We need a cover for the dry box of a swimming robot. The box's rim is 100 × 100 mm round an opening 88 mm square with corners of 18 mm radius. An O-ring lies in the rim, on a line 94 mm square, in a groove that needs a flat face against it. Threaded M3 inserts, 5.7 mm long, stand in the rim at (±44.5, ±44.5) from the centre.

The battery's plug and strap rise 12.8 mm above the rim, in the middle of the box. A foam block 96 mm square, its corners cut off by 13 mm, is glued on top. The screws must come out with the foam in place.

Outside is fresh water at up to 19.6 kPa. The lid comes off only for service. Annual quantity is 5.

The battery's plug sets the height. The lid is 18 mm high with a 4 mm top, so its hollow gives 14 mm over the rim, 1.2 mm more than the strap needs.

Pressure is mild. Across the 84 mm hollow the top sees 0.287 × 0.0196 × 84²/4² = 2.5 MPa, well within ABS.

It is milled from an ABS block. Seal face, spigot and screw holes are cut in one set-up, so they agree with each other. The spigot is 2 mm deep with 0.2 mm of play on each side, and its chamfered edge finds the opening and keeps the lid square over the O-ring.

The screws stand in Ø7.4 pockets in the corners, sunk until 6 mm of lid remains. An M3 × 12 screw with its washer then fills the insert. The pockets lie outside the foam's cut corners, so a key reaches them at any time.

The part in CadQuery (millimetres):

```python
"""Lid."""

import cadquery as cq

M3_CLEAR = 3.4
WASHER_ROOM = 7.4
LEAD_IN = 0.4
BOX_W = 100
BOX_CORNER = 3
LID_H = 18
BOX_ROOM = 88
BOX_ROOM_R = 18
BOX_SCREW = 44.5
SPIGOT_H, SPIGOT_PLAY, SPIGOT_T, LID_TOP, LID_GRIP = 2, 0.2, 1.8, 4, 6
LID_ROOM = BOX_ROOM - 2 * (SPIGOT_PLAY + SPIGOT_T)
LID_ROOM_R = BOX_ROOM_R - SPIGOT_PLAY - SPIGOT_T


def corners(half):
    return [(sx * half, sy * half) for sx, sy in ((1, 1), (-1, 1), (-1, -1), (1, -1))]


def box_outline():
    return cq.Sketch().rect(BOX_W, BOX_W).vertices().fillet(BOX_CORNER)


spigot = (
    cq.Workplane("XY")
    .rect(BOX_ROOM - 2 * SPIGOT_PLAY, BOX_ROOM - 2 * SPIGOT_PLAY)
    .extrude(-SPIGOT_H)
    .edges("|Z")
    .fillet(BOX_ROOM_R - SPIGOT_PLAY)
    .faces("<Z")
    .edges()
    .chamfer(LEAD_IN)
)

room = (
    cq.Workplane("XY", origin=(0, 0, -SPIGOT_H))
    .rect(LID_ROOM, LID_ROOM)
    .extrude(SPIGOT_H + LID_H - LID_TOP)
    .edges("|Z")
    .fillet(LID_ROOM_R)
)

lid = (
    cq.Workplane("XY")
    .placeSketch(box_outline())
    .extrude(LID_H)
    .union(spigot)
    .cut(room)
    .faces(">Z")
    .workplane(origin=(0, 0, LID_H))
    .pushPoints(corners(BOX_SCREW))
    .cboreHole(M3_CLEAR, WASHER_ROOM, LID_H - LID_GRIP)
)

result = lid
```
